Design the driving pulley for one lane of a glass conveyor. The lane has a T10 toothed belt, 32 mm wide and 4.5 thick over its teeth, running at about 0.5 m/s.

- The belt's back carries the glass. Measured down from it, the returning run must pass a hollow in the lane's beam between 103 and 161 mm.
- The pulley sits between two side plates 40 mm apart. Lips along the lane keep the belt on its line.
- The shaft is 20 mm, with a 6 mm key 32 long, round-ended, standing 2.5 mm proud.
- The motor gives 35 N m, 60 at peak. If the other lanes run free, one pulley may see all of it.

The pulley must not creep along the shaft, and must come off it for service. Dry, clean hall. We build 120 a year.

The hollow in the beam sets the size. With 42 teeth the belt stands 135.7 mm high over both runs, so the return passes near the middle of the hollow. With 32 teeth it would stand 104 mm high and the teeth would hit the roof; with 50 it would touch the floor.

I turn it from 6061 and cut the teeth afterwards: 131.7 mm outside, 36 wide. That is 4 mm wider than the belt and leaves 2 mm to each side plate. The lane already guides the belt, so there are no flanges.

The keyway decides whether aluminium will do. 60 N m at 10 mm radius is 6 kN, over 2.5 x 26 mm of key: 92 MPa, well below the alloy's yield. Opposite the key, an M6 set screw stops the pulley from creeping. It goes in through a clearance hole in the rim, which leaves 14 mm of thread near the bore.

The part in CadQuery (millimetres):

```python
"""Lane drive pulley."""

import math
import cadquery as cq

CLEAR = {3: 3.4, 4: 4.5, 5: 5.5, 6: 6.6, 8: 9, 10: 11}
LEAD_IN = 0.5
T10_PITCH = 10
T10_TEETH = 42
LANE_PULLEY_W = 36
T10_R = T10_PITCH * T10_TEETH / (2 * math.pi)
LANE_PULLEY = 131.7
DRIVE_PULLEY_BORE, LANE_KEYWAY = 20, (6, 12.8)


def t10_grooves():
    """Grooves for a T10 belt to DIN 7721."""
    groove = (
        cq.Workplane("XY")
        .polyline([(-2.6, -2), (0.3, -3.15), (0.3, 3.15), (-2.6, 2)])
        .close()
        .extrude(LANE_PULLEY_W)
        .val()
    )
    return (
        cq.Workplane("XY")
        .polarArray(LANE_PULLEY / 2, 0, 360, T10_TEETH)
        .eachpoint(lambda loc: groove.moved(loc))
    )


def drilled(d, x):
    """A radial drill towards -X, starting at x on the pulley's mid-plane."""
    return cq.Workplane("YZ", origin=(x, 0, LANE_PULLEY_W / 2)).circle(d / 2).extrude(-T10_R)


pulley = (
    cq.Workplane("XY")
    .circle(LANE_PULLEY / 2)
    .circle(DRIVE_PULLEY_BORE / 2)
    .extrude(LANE_PULLEY_W)
    .edges("%CIRCLE")
    .chamfer(LEAD_IN)
)
pulley = pulley.cut(t10_grooves())
pulley = pulley.cut(
    cq.Workplane("XY").box(LANE_KEYWAY[1], LANE_KEYWAY[0], LANE_PULLEY_W, centered=(False, True, False))
)  # keyway, DIN 6885
pulley = pulley.cut(drilled(6, 0))
pulley = pulley.cut(drilled(CLEAR[6], -24))

result = pulley
```
